Under the deck of a syringe pump, a compression spring round each of two 7.95 mm clamp posts pushes down on this part, which passes the force to a retaining clip on the post, 12 mm across. The spring is 13.5 mm outside and 11.7 mm inside and gives up to 18 N; above it the post slides in a fixed plastic bush, whose lower end is 9 mm across with an 8.15 mm bore and lies 30 mm above the clip's upper face when a 20 ml syringe is clamped. From there the post must rise 25 mm and then stop against the bush, even if someone lifts the whole 4 kg pump by one clamp; the post also turns half round under spring load, spilt solvent and ethanol may seep down it, and 800 seats are needed a year.

The spring cannot stand on the clip alone: it is 11.7 mm inside and the clip 12 mm outside, so it would overlap by only 0.15 mm all round. A 14 mm flange, 2 mm thick, gives it a full seat.

A boss of 11 mm stands 3 mm above the flange. It centres the spring with 0.35 mm all round, and it is also the stop. Flange and boss are 5 mm high together, so of the 30 mm below the bush, 25 mm remain for the lift.

If the pump is lifted by one clamp, at most 4 × 9.81 = 39 N presses the boss on the bush's end. That ring, from 8.15 to 9 mm, has 11.5 mm², so the pressure stays below 3.5 N/mm².

Acetal takes this, slides well against spring and clip as the post turns, and is not harmed by ethanol. A round part this small is turned from bar, which needs no mould for 800 a year. The 8.15 mm bore slips over the post with 0.1 mm all round.

The model, in OpenSCAD:

```openscad
// Spring seat.

$fn = 96;

BUSH_D = 11;
BUSH_BORE = 8.15;
COLLAR_D = 14;
SEAT_FLOOR = 2;
SEAT_BOSS = 3;

top = SEAT_FLOOR + SEAT_BOSS;

// A solid of revolution about z from (radius, z) corners.
module turned(points) {
    rotate_extrude()
        polygon(points);
}

turned([
    [BUSH_BORE / 2, 0],
    [COLLAR_D / 2, 0],
    [COLLAR_D / 2, SEAT_FLOOR],
    [BUSH_D / 2, SEAT_FLOOR],
    [BUSH_D / 2, top],
    [BUSH_BORE / 2, top]
]);
```
